- Connects a servo's crank to a tilting camera head, and must let the head swing down when something knocks it, without turning the servo.
- Geometry: the two pivots are 20 mm apart; both arms are 7.5 mm long and parallel, and swing 45 degrees to each side of square to the link.
- Head's pin: 1.6 mm across. A tab at its end, 0.9 mm thick, reaches 1.7 mm from the pin's axis; 1.4 mm is free under it. In use, knocks included, the tab stays at least 85 degrees from the direction of the crank.
- Crank's pin: 1.6 mm across, 1.3 mm long.
- The crank's hub, 4.8 mm across, lies in the link's plane; its axis comes within 5.3 mm of the line between the pins, and within 4.4 mm in a knock.
- A spring keeps the link in tension. Servo stall: 2.8 N.
- A knock can take the head from level to about 4 degrees beyond straight down; allow for 5.
- 100,000 a year.

Because the spring always keeps the link in tension, the crank's pin needs only one end of a slot to bear on. A knock then moves the head and leaves the pin standing. The travel along the link is 7.5 × (sin 45° + sin 50°) = 11.05 mm, so the slot allows 11.2.

The slot's far centre is at 19.9 mm. It is 1.8 mm wide for a 1.6 mm pin, so the pin bears 20 mm from the eye's centre.

At the head, a keyway in the eye passes over the tab when the link points forward. Turned back into use, the link cannot come off, which saves a clip.

I mould it flat in acetal for low friction, 1.1 mm thick, so it has 0.3 mm play under the tab. At 3.6 mm wide it clears the crank's hub by 1.1 mm, and still by 0.2 mm in a knock. Beside the slot two 0.9 mm strips remain; 2.8 N over 2 mm² is 1.4 MPa.

The part in FreeCAD (millimetres):

```python
"""Tilt link. The eye with the keyway sits on the head; the spring holds the slot's far end against the crank's pin."""

import FreeCAD as App
import Part
from FreeCAD import Vector

LINK = 20
PIN_D = 1.6
LINK_T = 1.1
LINK_W = 3.6
RELIEF = 11.2  # a slot in the link: a knock swings the head to its stop and leaves the servo alone
BAYONET = (1.7, 0.9)  # reach and thickness of the tab that keeps the link on the head's pin


def slot(x1, x2, width):
    r = width / 2
    wire = Part.Wire([
        Part.LineSegment(Vector(x1, -r, 0), Vector(x2, -r, 0)).toShape(),
        Part.Arc(Vector(x2, -r, 0), Vector(x2 + r, 0, 0), Vector(x2, r, 0)).toShape(),
        Part.LineSegment(Vector(x2, r, 0), Vector(x1, r, 0)).toShape(),
        Part.Arc(Vector(x1, r, 0), Vector(x1 - r, 0, 0), Vector(x1, -r, 0)).toShape(),
    ])
    return Part.Face(wire).extrude(Vector(0, 0, LINK_T))


eye, end = PIN_D + 0.2, LINK - 0.1
link = slot(0, end, LINK_W)
link = link.cut(slot(end - RELIEF, end, eye))
link = link.cut(Part.makeCylinder(eye / 2, LINK_T))
key_w = BAYONET[1] + 0.2
link = link.cut(Part.makeBox(BAYONET[0] + 0.2, key_w, LINK_T, Vector(0, -key_w / 2, 0)))

result = link.removeSplitter()
Part.show(result)
```
